- Short tube that joins a drone's front arm hinge to the block in its frame. 800 a year.
- Frame block: clamps a 22 mm diameter over a depth of 26 mm; a 3 mm pin enters from above, 14.5 mm inside the block's face.
- Hinge: a 22.1 mm socket, 22 mm deep, starting 19 mm outside the block's face. The tube is bonded in. Two M2.5 screws enter from above, 5.5 and 17.5 mm inside the socket's mouth, and must find thread in the tube.
- Both neighbours have a 17 mm passage for the arm's leads.
- Worst load: 65 N upward from the rotor, 307 mm outside the block's face.

The depths and the gap add up to 26 + 19 + 22 = 67 mm of length. With 22 mm outside and a 17 mm way for the leads, the part is a plain tube, so it is sawn from 6061 stock and drilled.

The largest moment is at the block's face: 65 N x 307 mm = 20 N m. A 22 x 17 mm section has a modulus of 673 mm³, which gives 30 MPa, low for 6061-T6 even with repeated loading. The bore matches both neighbours, so no step catches the leads.

Three holes go through the upper wall only. One of 3.1 mm takes the block's pin, which fixes the tube's place and turn. Two take the hinge's screws: the model shows them at the thread's outer diameter of 2.5 mm, but they are drilled 2.05 mm and tapped M2.5, with about five turns of thread in the 2.5 mm wall.

The model, in CadQuery:

```python
"""Front stub. x runs outward along the arm from the mouth of the hinge's socket; the block's face is at x = -19."""

import cadquery as cq

boss_s = {"front": 304.5, "rear": 282.5}  # from the rotor, along the arm, to the shell's face
hinge_s = {"front": 288, "rear": 227}  # to the inner end of the hinge
block_gap = 2.5
pinch_screw = (14.5, 16)
stub_d, stub_bore, stub_in_block, stub_in_hinge = 22, 17, 26, 22
stub_screws = (5.5, 17.5)


def stub_length(end):
    return boss_s[end] + block_gap + stub_in_block - hinge_s[end] + stub_in_hinge


end = "front"

inner = stub_in_hinge - stub_length(end)
tube = (
    cq.Workplane("YZ")
    .workplane(offset=inner)
    .circle(stub_d / 2)
    .circle(stub_bore / 2)
    .extrude(stub_length(end))
    .copyWorkplane(cq.Workplane("XY", origin=(0, 0, stub_d / 2)))
    .pushPoints([(x, 0) for x in stub_screws])
    .hole(2.5, 4)
    .pushPoints([(inner + stub_in_block - pinch_screw[0], 0)])
    .hole(3.1, 4)
)

result = tube
```
